Arm between the driven axle and the right-hand pedal of a rehabilitation trainer. Distances run outward from the axle's shoulder.

- Axle: a 12.67 mm square, 11.5 mm long from the shoulder, then an M8 thread that ends at 24 mm. The arm is drawn on by a flange nut, 17.9 mm across and 8 mm high, which a socket must reach.
- A 27 mm domed cap covers the nut. Its 21 mm skirt is 9 mm deep, and its bead snaps in 6 to 8 mm below the rim.
- Pedal: 1/2 inch x 20 right-hand thread, 15 mm long, 95 mm from the axle. Its 18 mm collar seats 27 mm out.
- The housing's side lies 2 mm inboard of the shoulder, and the arm sweeps past it.
- Load: 400 N in any direction across the axle, 56 mm outboard of the collar's seat.
- Sweat and cleaning agents.
- 8,000 a year.

The pedal load stands well outside the arm and bends it sideways. At 8,000 a year a C45 forging puts the metal where that load runs; only the faces, seats and holes are machined.

The arm is 11 mm thick and tapers from 22 to 18 mm wide. Upright, it sees 400 N × 64.3 mm = 25.7 N m, or 87 MPa where it meets the pedal's eye. Level, the same moment twists it, to roughly 100 MPa equivalent.

The nut's seat is 14 mm from the shoulder, 2.5 mm past the end of the square, so the nut clamps the arm and not the axle. A 21 mm well takes nut and socket, and a groove in its wall holds the cap's bead. The 29 mm hub leaves about 3 mm of wall there.

The eye is 15 mm thick, the full length of the thread. The eye's back stays 12 mm outboard of the shoulder, clear of the housing. Black paint keeps off sweat.

The part in CadQuery (millimetres):

```python
"""Right crank. Z points outward from the arm's middle plane, which lies 19 mm outboard of the axle's shoulder.

AXLE_SHOULDER, NUT_SEAT, CRANK_EYE_BACK, CRANK_MID and CRANK_FACE count from the middle of the axle's length.
"""

import math
import cadquery as cq

CRANK_R = 95
AXLE_SHOULDER = 61
SQUARE = 12.7
CRANK_MID, CRANK_FACE, CRANK_T, CRANK_W = 80, 88, 11, (22, 18)
CRANK_HUB_D, CRANK_EYE_D, CRANK_EYE_BACK, FORGE_DRAFT, FORGE_STOCK = 29, 25, 73, 4, 1
NUT_WELL_D, NUT_SEAT = 21, 75
PEDAL_THREAD = 12.7
CAP_GROOVE = 0.5
CAP_GROOVE_W = 2
CAP_GROOVE_IN = 6


def tan(degrees):
    return math.tan(math.radians(degrees))


def forged_boss(d, low, high):
    r, lean = d / 2, tan(FORGE_DRAFT)
    return (
        cq.Workplane("XZ")
        .polyline([(0, low), (r + low * lean, low), (r, 0), (r - high * lean, high), (0, high)])
        .close()
        .revolve(360, (0, 0, 0), (0, 1, 0))
        .faces("|Z")
        .edges()
        .fillet(2)
    )


def arm_section(width):
    side, high = width / 2 - CRANK_T / 2 * tan(FORGE_DRAFT), CRANK_T / 2
    points = [(width / 2, 0), (side, high), (-side, high), (-width / 2, 0), (-side, -high), (side, -high)]
    return cq.Sketch().polygon(points + points[:1]).vertices(">Y or <Y").fillet(4.5).reset()


def crank_forging():
    top = CRANK_FACE - CRANK_MID + FORGE_STOCK
    hub_end, eye_end = (arm_section(width) for width in CRANK_W)
    hub = forged_boss(CRANK_HUB_D, AXLE_SHOULDER - CRANK_MID - FORGE_STOCK, top)
    eye = forged_boss(CRANK_EYE_D, CRANK_EYE_BACK - CRANK_MID, top).translate((CRANK_R, 0, 0))
    return (
        cq.Workplane("YZ")
        .placeSketch(hub_end, eye_end.moved(cq.Location(cq.Vector(0, 0, CRANK_R))))
        .loft()
        .union(hub)
        .union(eye)
    )


def crank():
    machined = (
        cq.Workplane("XY", origin=(0, 0, AXLE_SHOULDER - CRANK_MID))
        .rect(4 * CRANK_R, 4 * CRANK_HUB_D)
        .extrude(CRANK_FACE - AXLE_SHOULDER)
    )
    nut_well = (
        cq.Workplane("XY", origin=(0, 0, NUT_SEAT - CRANK_MID))
        .circle(NUT_WELL_D / 2)
        .extrude(CRANK_FACE - NUT_SEAT)
    )
    cap_groove = (
        cq.Workplane("XY", origin=(0, 0, CRANK_FACE - CRANK_MID - CAP_GROOVE_IN))
        .circle(NUT_WELL_D / 2 + CAP_GROOVE)
        .extrude(-CAP_GROOVE_W)
    )
    square = cq.Workplane("XY").rect(SQUARE, SQUARE).extrude(CRANK_HUB_D, both=True).edges("|Z").fillet(0.5)
    pedal_hole = (
        cq.Workplane("XY", origin=(CRANK_R, 0, 0))
        .circle(PEDAL_THREAD / 2)
        .extrude(CRANK_HUB_D, both=True)
    )
    return (
        crank_forging()
        .intersect(machined)
        .cut(nut_well)
        .cut(cap_groove)
        .cut(square)
        .cut(pedal_hole)
    )


result = crank()
```
